- The far-side pivot of a robot's hand in its forked wrist; a fast shaft also runs through it.
- Datum: the hand's far face, outward.
- Hand: 58 mm bore, six M5 threads on a 72 circle.
- The fork's cheek starts at 15 and has an 86 mm bore, through which the journal is put in.
- Cheek bearing: 50 × 72 × 12, held by its outer ring at 16 to 28. The fork's width varies by a few tenths.
- Shaft: 17 mm, in two bearings 17 × 35 × 10 at −6 to 4 and 34 to 44, at up to 3,100 rpm.
- Grease on the hand's side must not reach a belt outside; a 17 × 30 × 7 seal is available.
- Load: about 1.3 kN radial at the cheek bearing.
- 200 a year.

Three bearings on one axis make this a turned part. C45 gives them hard enough seats, and at 1.3 kN the stress is only a few megapascals, so the bearings set the sizes.

An 84 mm flange, 8 mm thick, passes the cheek's 86 mm bore. With M5 heads it takes 13 of the 15 mm before the cheek. A 6 mm spigot centres it in the hand.

Outside, a 50.01 mm seat carries the cheek bearing. The shoulder behind it stands at 15.5, so 0.5 mm stays free and the fork's width needn't be exact.

Inside, each end has a 34.99 mm bore for a shaft bearing. The seal sits behind the outer one, in a 30 mm bore against a 27 mm neck. That neck prevents boring straight through, so each bearing seat is bored from its own end.

The part in CadQuery (millimetres):

```python
"""Hand journal."""

import math
import cadquery as cq

CLEAR = {3: 3.4, 4: 4.5, 5: 5.5, 6: 6.6, 8: 9, 10: 11, 12: 13.5, 16: 17.5, 20: 22}
PLAY = 0.04  # off a pilot's diameter
GRIP = 0.01  # interference on each ring of a ball bearing; their inner play is C3
LEAD_IN = 0.8

WIDE_FLANGE, WIDE_OUT_Z = 12, 40  # J5; heights are from the flange's back
SHAFT_SEAL = (17, 30, 7)
CHEEK_SEAT = 76
J5_OUT = CHEEK_SEAT + WIDE_FLANGE - WIDE_OUT_Z
HAND_BORE = 58
JOURNAL_FLANGE, JOURNAL_PCD, JOURNAL_L, JOURNAL_SINK = (84, 8), 72, 44, 6
JOURNAL_FLOAT = 0.5  # behind the cheek bearing, so that the fork's width needn't be exact
B6910, B6003 = (50, 72, 12), (17, 35, 10)


def chamfered(profile):
    """Points (diameter, z) of a turned outline; a third number breaks that corner."""
    out = []
    for before, (d, z, *edge), after in zip(profile[-1:] + profile[:-1], profile, profile[1:] + profile[:1]):
        for other in (before, after) if edge else ():
            run = math.hypot((other[0] - d) / 2, other[1] - z)
            out.append((d + (other[0] - d) * edge[0] / run, z + (other[1] - z) * edge[0] / run))
        out += [] if edge else [(d, z)]
    return out


def turned(profile):
    """The solid of revolution about z of points (diameter, z)."""
    corners = [(d / 2, z) for d, z in chamfered(profile)]
    return cq.Workplane("XZ").polyline(corners).close().revolve(360, (0, 0, 0), (0, 1, 0))


JOURNAL_SHOULDER = CHEEK_SEAT - B6910[2] - J5_OUT - JOURNAL_FLOAT
SHAFT_SEAT = B6003[1] - GRIP
SHAFT_SEAL_Z = JOURNAL_L - B6003[2] - SHAFT_SEAL[2] - 1
JOURNAL = (
    (SHAFT_SEAT, -JOURNAL_SINK, 0.5),
    (HAND_BORE - PLAY, -JOURNAL_SINK, LEAD_IN),
    (HAND_BORE - PLAY, 0),
    (JOURNAL_FLANGE[0], 0, 0.5),
    (JOURNAL_FLANGE[0], JOURNAL_FLANGE[1], 0.5),
    (B6910[0] + 6, JOURNAL_FLANGE[1]),
    (B6910[0] + 6, JOURNAL_SHOULDER),
    (B6910[0] + GRIP, JOURNAL_SHOULDER),
    (B6910[0] + GRIP, JOURNAL_L, LEAD_IN),
    (SHAFT_SEAT, JOURNAL_L, 0.5),
    (SHAFT_SEAT, JOURNAL_L - B6003[2]),
    (SHAFT_SEAL[1], JOURNAL_L - B6003[2], 0.5),
    (SHAFT_SEAL[1], SHAFT_SEAL_Z),
    (SHAFT_SEAL[1] - 3, SHAFT_SEAL_Z),
    (SHAFT_SEAL[1] - 3, SHAFT_SEAL_Z - 3),
    (B6003[1] - 4, SHAFT_SEAL_Z - 3),
    (B6003[1] - 4, B6003[2] - JOURNAL_SINK),
    (SHAFT_SEAT, B6003[2] - JOURNAL_SINK),
)

bolt_holes = (
    cq.Workplane("XY")
    .polarArray(JOURNAL_PCD / 2, 30, 360, 6)
    .circle(CLEAR[5] / 2)
    .extrude(JOURNAL_FLANGE[1])
)
journal = turned(JOURNAL).cut(bolt_holes)

result = journal
```
